The undriven end of a ball screw needs a support that holds it in line yet lets it grow as it warms. Taking the screw axis in the base's end face as datum, with up positive, the screw's bearing is 26 mm outside and 8 mm wide, starts at the datum face, and is followed by a retaining ring and a journal end that reaches 11.5 mm; the base is 100 mm wide, reaches from −35 to −20 mm, and has M5 threads at (±40, −28.5), M6 at (±13, −26) and 4 mm dowels at (±20.5, −31). A table may pass over at +22.5 mm, the carriage can run into the inner face with 2,260 N, and the yearly need is 1,200.

The screw must be free to lengthen, so the bearing sits in a plain 26 mm bore that goes right through. No lip stops its outer ring from sliding.

The plate is milled from 6061-T6. At 12 mm it is just thicker than the 11.5 mm journal, so nothing turning sticks out. Its top is 20 mm above the axis, which leaves 2.5 mm under a passing table.

Two reamed holes, 0.02 mm over the dowels, set the bore's place. Two M5 and two M6 screws in counterbores hold the plate against the carriage's push, with their heads below the surface. The lower edge is 0.2 mm above the base's underside, so that the plate never carries the slide. Four M5 accessory holes go through it.

The part in CadQuery (millimetres):

```python
"""End plate."""

import cadquery as cq

CLEARANCE = {3: 3.4, 4: 4.5, 5: 5.5, 6: 6.4}
MOUTH = 0.2  # countersink of a tapped hole, beyond its thread
EDGE = 0.3  # broken edges
LEAD_IN = 0.5  # mouths of bores, ends of spigots and journals
WIDTH = 100
AXIS_Z = 35
OUTER_CORE = (40, 6.5)  # x and height above the base's underside of the M5 pair, tightened to 5.5 N m
INNER_CORE = (13, 9)  # the M6 pair, tightened to 9 N m
CORES = {size: [(side * x, z) for side in (-1, 1)] for size, (x, z) in ((5, OUTER_CORE), (6, INNER_CORE))}
DOWEL_X, DOWEL_Z = 20.5, 4
DOWELS = [(side * DOWEL_X, DOWEL_Z) for side in (-1, 1)]
DOWEL_D = 4
DOWEL_PLAY = 0.02
TAIL_D = 10
FLOATING_BEARING = (TAIL_D, 26, 8, 15.1)  # 6000
END_PLATE_H, END_PLATE_T = 55, 12
PLATE_TOP_R, PLATE_FOOT_R = 3, 1
PLATE_RELIEF = 0.2  # the slide stands on its base, not on the plates
PLATE_CBORES = {5: (9.5, 5.5), 6: (10.5, 6.5)}  # diameter and depth, by the screw's size
PLATE_HOLES = {size: [(x, z - AXIS_Z) for x, z in cores] for size, cores in CORES.items()}
PLATE_DOWELS = [(x, z - AXIS_Z) for x, z in DOWELS]
ACCESSORY_PAIR = ((29, 8.5), (33, -2.5))  # M5, out and up from the screw's axis; the carriage has the same
ACCESSORY_HOLES = [(side * x, up) for side in (-1, 1) for x, up in ACCESSORY_PAIR]


def drill(plate, points, d, mouth, faces):
    """Through holes of diameter d, with their mouths chamfered in the selected faces."""
    return (
        plate.faces(">Z").workplane(origin=(0, 0, 0))
        .pushPoints(points)
        .hole(d)
        .faces(faces)
        .edges("%CIRCLE")
        .filter(lambda e: abs(e.radius() - d / 2) < 1e-4)
        .chamfer(mouth)
    )


def plate_blank(height, thickness):
    """The plate before its bearing bore and accessory holes: the origin is on the screw's axis in the inner face, y is up and z points outward."""
    plate = (
        cq.Workplane("XY")
        .center(0, (height + PLATE_RELIEF) / 2 - AXIS_Z)
        .rect(WIDTH, height - PLATE_RELIEF)
        .extrude(thickness)
        .edges("|Z and >Y").fillet(PLATE_TOP_R)
        .edges("|Z and <Y").fillet(PLATE_FOOT_R)
        .faces("<Z or >Z").edges().chamfer(EDGE)
    )
    for size, (d, depth) in PLATE_CBORES.items():
        plate = (
            plate.faces(">Z").workplane(origin=(0, 0, 0))
            .pushPoints(PLATE_HOLES[size])
            .cboreHole(CLEARANCE[size], d, depth)
        )
    return drill(plate, PLATE_DOWELS, DOWEL_D + DOWEL_PLAY, EDGE, "<Z")


plate = plate_blank(END_PLATE_H, END_PLATE_T)
# The bore goes right through, so that the floating bearing can slide.
plate = drill(plate, [(0, 0)], FLOATING_BEARING[1], LEAD_IN, "<Z or >Z")
plate = drill(plate, ACCESSORY_HOLES, 5, MOUTH, "<Z or >Z")

result = plate
```
